Solar power turns this rotor on top of a table-top toy helicopter. It doesn't lift the toy, but should blow air downward when it turns clockwise from above.

Datum: the shoulder of the tube that carries it, on the axis.

- Tube end above the shoulder: 10 mm long, tapering from 5.4 to 5.2 mm, with one flat 2.0 mm from the axis at the shoulder.
- Drive: 0.7 mN m at 1,080 rpm.
- Fitted by a child, with at most 40 N.
- The toy's roof lies about 9 mm below the datum; keep 5 mm clear of it.
- Room: 130 mm across and 38 mm above the datum.
- A finger put into it must come to no harm.
- One a toy, 100,000 a year.

A closed ring guards the blade tips, so a finger from the side meets a smooth rim. It is 113 mm across, 13.5 mm high and 1.2 mm thick. At 130 mm the drag torque would about double, with the fifth power of diameter, and the drive has little to spare.

From above or below a finger can still reach the blades. The drive pushes with only 0.013 N at their tips and the turning rotor stores about 0.14 J, as much as a 7 g pencil that has fallen 2 m, but the tips pass at 6 m/s. With plain edges a finger would meet a sharp corner of about 50 degrees, which could cut it, and the rotor would miss the need that a finger come to no harm. The four long corners of each blade are therefore rounded to 0.4 mm, so that a finger gets a tap and no cut. Between the two rounds of each edge a flat about 0.4 mm high is left, where the mould halves part.

Ring, hub and three blades are one ABS moulding drawn along the axis. The blades are 1.1 mm thick, pitched at 38 degrees, and widen outward until they nearly fill the ring's height. They don't overlap in plan, so two mould halves suffice.

The hub is a hollow dome round an 8.6 mm boss. Its socket clears the tube by 0.05 mm a side and the flat carries the torque. At the top, three crush ribs 0.25 mm wide and 1.5 mm long grip and centre the tube. They give way in a tight pair, which keeps the push within a child's reach. The gate sits in a dimple on the dome, central to the ring.

CAD program (FreeCAD, mm):

```python
"""Main rotor. It turns clockwise, seen from above, and blows down."""

import math
import FreeCAD as App
import Part
from FreeCAD import Vector

draft = 0.6  # degrees, on ribs, bosses and bores
slope = math.tan(math.radians(draft))
shut_off = 3  # degrees, where steel shuts on steel
play = 0.1  # across, between the hub's socket and the tube
tight = 0.1  # across a push fit, which grips only on flats or short lands, so that a thumb closes it
lead_in = 0.3
crush_rib = 0.25  # wide, in the hub: it gives way, so that a child's push seats the fit, however tight it comes out
tube_key_d, tube_key_length, tube_flat = 5.4, 10, 0.7
ring_d, ring_height, ring_wall = 113, 13.5, 1.2
dome = [(10.6, 0), (10.1, 5.5), (8.7, 10.5), (2.5, 16.6)]  # r, z
dome_inside = [(9.3, 0), (8.6, 6), (6, 12.6)]
dome_dimple, dome_gate = (4.2, 0.4), 2.2  # across and deep, round the stub of its gate
hub_boss_d = 8.6
hub_lands, hub_grip = (60, 180, 300), 1.5  # its crush ribs: degrees from the flat that drives it, and their length
blades, blade_thickness, blade_pitch = 3, 1.1, 38
blade_plan = [(6, 1.9), (58, 7.8)]  # r, half width seen from above
blade_round = 0.4  # on the long corners of each blade, so that they can't cut a finger
first_blade = 60

origin, up = Vector(0, 0, 0), Vector(0, 0, 1)


def flat_loft(first, second):
    """The solid with flat faces between two polygons."""
    sides = [(first[k - 1], first[k], second[k], second[k - 1]) for k in range(len(first))]
    faces = []
    for corners in (first, second, *sides):
        points = [Vector(*p) for p in corners]
        faces.append(Part.Face(Part.makePolygon(points + points[:1])))
    shell = Part.makeShell(faces)
    shell.sewShape()
    return Part.Solid(shell)


def drafted_box(length, width, z0, z1, at=(0, 0), taper=1):
    """Length by width at z0, narrowing toward z1."""
    draw = abs(z1 - z0) * math.tan(math.radians(taper))
    return flat_loft(*[[(at[0] + u * (length / 2 - d), at[1] + v * (width / 2 - d), z) for u, v in ((1, 1), (-1, 1), (-1, -1), (1, -1))] for z, d in ((z0, 0), (z1, draw))])


def blade_wedge(plan, pitch, height):
    """A blade's middle plane, along +x with its -y edge up, carried up or down by height. Its edges lean out as it goes."""
    rise, flare = math.tan(math.radians(pitch)), abs(height) * math.tan(math.radians(shut_off))
    corners = [(r, way * w) for (r, w), way in zip(plan + plan[::-1], (1, 1, -1, -1))]
    flared = [(x, y + math.copysign(flare, y)) for x, y in corners]
    return flat_loft([(x, y, -y * rise) for x, y in corners], [(x, y, height - y * rise) for x, y in flared])


def blade(plan, pitch):
    """A plate round the same middle plane. Its long sides are upright, which leaves room for the rounds at their corners."""
    rise, half = math.tan(math.radians(pitch)), blade_thickness / 2 / math.cos(math.radians(pitch))
    corners = [(r, way * w) for (r, w), way in zip(plan + plan[::-1], (1, 1, -1, -1))]
    plate = flat_loft(*[[(x, y, z - y * rise) for x, y in corners] for z in (-half, half)])
    return plate.makeFillet(blade_round, sorted(plate.Edges, key=lambda e: e.Length)[-4:])


def turned_z(points, arcs=()):
    """Turned about z; the points are r, z. Arcs, if any, lead from the last point back to the first."""
    line = [Vector(x, 0, z) for x, z in points]
    if not arcs:
        line.append(line[0])
    profile = Part.Wire(list(arcs) + Part.makePolygon(line).Edges)
    return Part.Face(profile).revolve(origin, up, 360)


def keyed_bar(d, z0):
    """The tube's upper end, from z0 up: a slow taper with one flat, which drives the hub."""
    z1 = z0 + tube_key_length
    bar = Part.makeCone(d / 2, d / 2 - tube_key_length * slope, tube_key_length, Vector(0, 0, z0))
    return bar.cut(drafted_box(d, d, z0, z1, (d - tube_flat, 0), -draft))


def hub_socket():
    """Clear of the tube's end, but for three crush ribs at the top, which grip and centre it."""
    z = tube_key_length - hub_grip
    r = (tube_key_d - tight) / 2 - z * slope
    bar = keyed_bar(tube_key_d + play, 0)
    for angle in hub_lands:
        rib = drafted_box(2, crush_rib, z, tube_key_length, (r + 1, 0), -draft)
        bar = bar.cut(rib.rotated(origin, up, angle))
    return bar


r, draw = ring_d / 2, ring_height * slope
inner = r - ring_wall
middle = Vector(0, 0, ring_height / 2)

# above a blade the ring's draft is turned round, so that the mould opens
over = blade_wedge(blade_plan, blade_pitch, ring_height).translated(middle)
over = over.common(Part.makeCylinder(r - 0.5, ring_height).rotated(origin, up, 180))
leaning = Part.makeCylinder(inner - 2 * draw - 0.1, 4 * ring_height, Vector(0, 0, -ring_height))
over = over.cut(leaning.rotated(origin, up, 180).rotated(origin, Vector(0, 1, 0), draft))

# and under a blade the dome's
under = blade_wedge(blade_plan, blade_pitch, -ring_height).translated(middle)
under = under.common(Part.makeCone(dome[0][0] + 0.1, dome[0][0] + 0.1 + draw, ring_height).rotated(origin, up, 180))

vane = blade(blade_plan, blade_pitch).translated(middle)
vane = vane.common(Part.makeCylinder(r - 0.5, 4 * ring_height, Vector(0, 0, -2 * ring_height)).rotated(origin, up, 180))
vane = vane.fuse([over, under])

flank = Part.Arc(*[Vector(x, 0, z) for x, z in dome[:3]]).toShape()
# The crown's arc goes on from the flank without a corner
start, end = [Vector(x, 0, z) for x, z in dome[2:]]
tangent = flank.tangentAt(flank.LastParameter).normalize()
chord = (end - start).normalize()
halfway = start + (tangent + chord) * ((end - start).Length / 2 / (1 + tangent.dot(chord)))
crown = Part.Arc(start, halfway, end).toShape()

rotor = turned_z([dome[3], (0, dome[3][1]), (0, 0), dome[0]], [flank, crown])
ring = turned_z([(inner, 0), (r, 0), (r - draw, ring_height), (inner - draw, ring_height)])
vanes = [vane.rotated(origin, up, first_blade + k * 360 / blades) for k in range(blades)]
rotor = rotor.fuse([ring] + vanes).removeSplitter()

# The dome is hollow round a boss, which takes the tube's keyed end
inside = Part.Arc(*[Vector(x, 0, z) for x, z in dome_inside]).toShape()
rotor = rotor.cut(turned_z([dome_inside[2], (hub_boss_d / 2 + draw, dome_inside[2][1]), (hub_boss_d / 2, 0), dome_inside[0]], [inside]))
rotor = rotor.cut(hub_socket())
rotor = rotor.cut(Part.makeCone(tube_key_d / 2 + lead_in / 2, 0, tube_key_d / 2 + lead_in / 2))
rotor = rotor.cut(Part.makeCone(1.8, 1.7, dome[3][1] - 2 - tube_key_length, Vector(0, 0, tube_key_length)))
top, floor = dome[3][1], dome[3][1] - dome_dimple[1]
rotor = rotor.cut(turned_z([(dome_gate / 2, top), (dome_gate / 2, floor), (dome_dimple[0] / 2 - lead_in, floor), (dome_dimple[0] / 2, top)]))

result = rotor
Part.show(result)
```
